We need 8,000 posts a year to hold the roof plate of a small quadcopter 32 mm above its floor plate. Four go in each craft, two at the nose and two at the tail. An M3 screw enters each end through a 2 mm plate and reaches 6 mm into the post.

Take heights from the lower bearing face. Beside the nose pair stand two camera plates, 32.1 ± 0.04 mm tall, which the roof must always pinch.

A soft aerial mount is pushed down over the top of the tail pair. Its sleeve is 5.5 mm tall with a 5.6 mm bore, and ends at the top in a lip 0.9 mm thick with a 4.6 mm hole. The sleeve should grip and the lip be trapped under the roof, but the roof must still bear on the post itself.

The craft often lands in wet grass. Propeller tips pass 5.2 mm from the axis of the nose pair. Assemblers start the posts by hand and will not look which end is up.

The length decides whether the camera is held. At 32 ± 0.04 mm, the tallest post beside the shortest camera plate still leaves 0.02 mm of pinch. Turning from 6061-T6 bar holds that band and keeps the post light. Anodising guards it against damp.

Each end has a spigot 5 mm across and 0.8 mm long. The mount's 0.9 mm lip sits on the shoulder and is squeezed by 0.1 mm, while the roof rests on the metal face. Below the shoulder, a knurled band 6 mm across fills the 5.6 mm bore with 0.4 mm of grip and gives fingers a hold. Its 3 mm radius leaves 2.2 mm to the propeller tips.

Both ends are the same, so the post cannot go in upside down. Between the bands it is waisted to 5 mm to save mass, leaving 1 mm of wall around the thread. The M3 threads run 9 mm deep, 3 mm more than the screws reach.

The part in CadQuery (millimetres):

```python
"""Long standoff."""

import math
import cadquery as cq

ARM_T = 5
PLATE_T = 2
SHORT_POST = 25  # clear height under the roof plate, over a centre plate that lies on the arms, and they on the floor plate
LONG_POST = SHORT_POST + ARM_T + PLATE_T
KNURL_D = 6  # over the diamond knurl, which the lathe rolls and which is drawn as a plain band
KNURL_L = 5.5
WAIST_D = 5
SPIGOT_D, SPIGOT_L, SPIGOT_EDGE = 5, 0.8, 0.1  # at both ends of a long standoff; the shoulder carries the antenna mount
SPIGOT_END = [(SPIGOT_D / 2 - SPIGOT_EDGE, 0), (SPIGOT_D / 2, SPIGOT_EDGE), (SPIGOT_D / 2, SPIGOT_L), (KNURL_D / 2, SPIGOT_L)]
THREAD_D = 3
THREAD_PITCH = 0.5
THREAD_DEPTH = 9
CORE_DEPTH = 10.5
CORE_D = THREAD_D - THREAD_PITCH
MOUTH_D = 3.4  # countersink of the thread
DRILL_POINT = 118
length = LONG_POST
end = SPIGOT_END

band, waist, step = KNURL_D / 2, WAIST_D / 2, (KNURL_D - WAIST_D) / 2
point = CORE_D / 2 / math.tan(math.radians(DRILL_POINT / 2))
post = (
    cq.Workplane("XZ")
    .polyline([(0, length / 2), (0, CORE_DEPTH + point), (CORE_D / 2, CORE_DEPTH), (CORE_D / 2, THREAD_DEPTH),
               (THREAD_D / 2, THREAD_DEPTH), (THREAD_D / 2, (MOUTH_D - THREAD_D) / 2), (MOUTH_D / 2, 0),
               *end, (band, KNURL_L), (waist, KNURL_L + step), (waist, length / 2)])
    .close()
    .revolve(360, (0, 0, 0), (0, 1, 0))
    .mirror("XY", (0, 0, length / 2), union=True)
)

result = post
```
